- Brings one end of a transformer's secondary winding out through the case to the customer's wire. 6 A continuous.
- Case wall: 2.4 mm thick, with a slot of 14.3 × 8.2 mm. Two case halves form the slot as they close, each making half of the 8.2.
- Outside: a ring or fork lug under an M4 screw, tightened to 1.2 N·m. The terminal must neither turn nor pull out.
- Inside: a 1.5 mm copper wire is soldered on before the case is closed. An insulated steel core lies 10.6 mm behind the wall's outer face.
- 40,000 a year.

Because the slot closes round the part, the terminal can be wider on both sides of the wall than in it, and needs no fixing of its own. I bend it as a bridge from 1.2 mm brass, which stamps, solders and takes nickel well.

The two necks are 8 mm wide and pass through the slot 14 mm apart over their outsides, so the slot's ends and sides stop it turning. Behind the wall each neck widens to a 12 mm tag, which hooks 1.9 mm behind either case half. Outside, the seat is also 12 mm wide and bears on the wall.

One neck has 1.2 × 8 = 9.6 mm² for 6 A, so strength sets the size and not current. A 5.4 mm hole takes a self-clinching M4 nut under the seat. The tags end 7.6 mm behind the wall's face, 3 mm from the core, and have 2.2 mm holes for the wire. Bends have an inside radius of one thickness.

The model, in OpenSCAD:

```openscad
// Terminal. A bridge whose seat bears on the case wall and whose two tags hook behind it.

$fn = 96;

WALL = 2.4;
PLAY = 0.1;
TERMINAL_T = 1.2;
TERMINAL_W = 14;
TERMINAL_H = 8.8;
NECK_W = 8;
SEAT_W = 12;
SEAT_L = 8;
HOOK = WALL + 2 * PLAY;
SEAT_HOLE = 5.4;
TAG_HOLE = 2.2;

t = TERMINAL_T;
hook = -HOOK;
eps = 0.01;

// A rectangle about the origin, with corners of radius r.
module rect(w, l, r) {
    offset(r = r) square([w - 2 * r, l - 2 * r], center = true);
}

// The bent strip, cut off just below the top of the tags.
module bridge() {
    rotate([90, 0, 0])
        linear_extrude(NECK_W, center = true)
            intersection() {
                translate([0, t - TERMINAL_H])
                    difference() {
                        rect(TERMINAL_W, 2 * TERMINAL_H, 2 * t);
                        rect(TERMINAL_W - 2 * t, 2 * (TERMINAL_H - t), t);
                    }
                translate([-TERMINAL_W, hook - 1])
                    square([2 * TERMINAL_W, TERMINAL_H]);
            }
}

module tag() {
    rotate([90, 0, 90])
        linear_extrude(t, center = true)
            difference() {
                rect(SEAT_W, TERMINAL_H - t + hook, t / 2);
                circle(d = TAG_HOLE);
            }
}

difference() {
    union() {
        bridge();
        translate([-SEAT_L / 2, -SEAT_W / 2, 0])
            cube([SEAT_L, SEAT_W, t]);
        for (s = [-1, 1])
            translate([s * (TERMINAL_W - t) / 2, 0, (hook + t - TERMINAL_H) / 2])
                tag();
    }
    translate([0, 0, -eps])
        cylinder(d = SEAT_HOLE, h = t + 2 * eps);
}
```
